Screen frames are gripped in a channel on the press head. Two hand screws push this bar down on the frame and must lift it off again. Heights are from the channel's lower lip, on which the frame lies.

- The channel is 250 mm long and open at both ends.
- The M8 screws stand 174 mm apart. Each has a lock nut on its tip, 13 mm across flats and 9.2 mm high, that turns with it.
- Fixed parts hang down to 50.7 mm. Frames are up to 30 mm thick.
- There is 13 mm of room behind the screws' line and 23 mm in front.
- Each screw presses with about 1 kN.
- The bar must not slide out endwise.
- Ink gets everywhere. Make 2,000 a year.

The nuts turn while the bar stays still, so it needs a captive slot rather than a thread. An extruded 6063-T6 section provides one along its whole length. The slot is 16 mm wide, so a nut 15 mm over its corners spins freely, and 9.6 mm high. Its 8.6 mm mouth lets the screw through and hooks over the nut for lifting.

Walls of 2 mm make the bar 13.6 mm high, which leaves an opening of 37 mm for the frame. The sole is 24 mm wide and takes the screw tips directly, at about 20 MPa under each.

The bar is sawn to 240 mm and slides over the nuts from the end. Two cross holes of 3 mm, 9.5 mm outside the screws, then take pins that trap it. They pass the nuts' corners with half a millimetre to spare. The aluminium is left bare, and ink can be wiped off it with solvent.

The model, in FreeCAD:

```python
"""Pressure bar. z = 0 is its own underside, not the channel's lip."""

import FreeCAD as App
import Part
from FreeCAD import Vector

JAW_Y = 87
JAW_L, JAW_W, JAW_WALL, JAW_ROOM, JAW_SLOT = 240, 24, 2, (16, 9.6), 8.6  # its T-slot
JAW_PIN_D, JAW_PIN_Y = 3, JAW_Y + 9.5  # keep the bar from sliding off its nuts
JAW_H = JAW_ROOM[1] + 2 * JAW_WALL
SIDES = (1, -1)


def jaw_section():
    """A sole with a T-slot in which the nuts of the clamp screws turn."""
    half = [
        (JAW_W / 2, 0),
        (JAW_W / 2, JAW_WALL),
        (JAW_ROOM[0] / 2 + JAW_WALL, JAW_WALL),
        (JAW_ROOM[0] / 2 + JAW_WALL, JAW_H),
        (JAW_SLOT / 2, JAW_H),
        (JAW_SLOT / 2, JAW_H - JAW_WALL),
        (JAW_ROOM[0] / 2, JAW_H - JAW_WALL),
        (JAW_ROOM[0] / 2, JAW_WALL),
    ]
    outline = half + [(-x, z) for x, z in reversed(half)]
    points = [Vector(x, -JAW_L / 2, z) for x, z in outline]
    return Part.Face(Part.makePolygon(points + points[:1]))


bar = jaw_section().extrude(Vector(0, JAW_L, 0))
bar = bar.makeFillet(0.4, [edge for edge in bar.Edges if edge.BoundBox.YLength > JAW_L / 2])
pins = [
    Part.makeCylinder(
        JAW_PIN_D / 2, JAW_W, Vector(-JAW_W / 2, side * JAW_PIN_Y, JAW_H / 2), Vector(1, 0, 0)
    )
    for side in SIDES
]

result = bar.cut(pins)
Part.show(result)
```
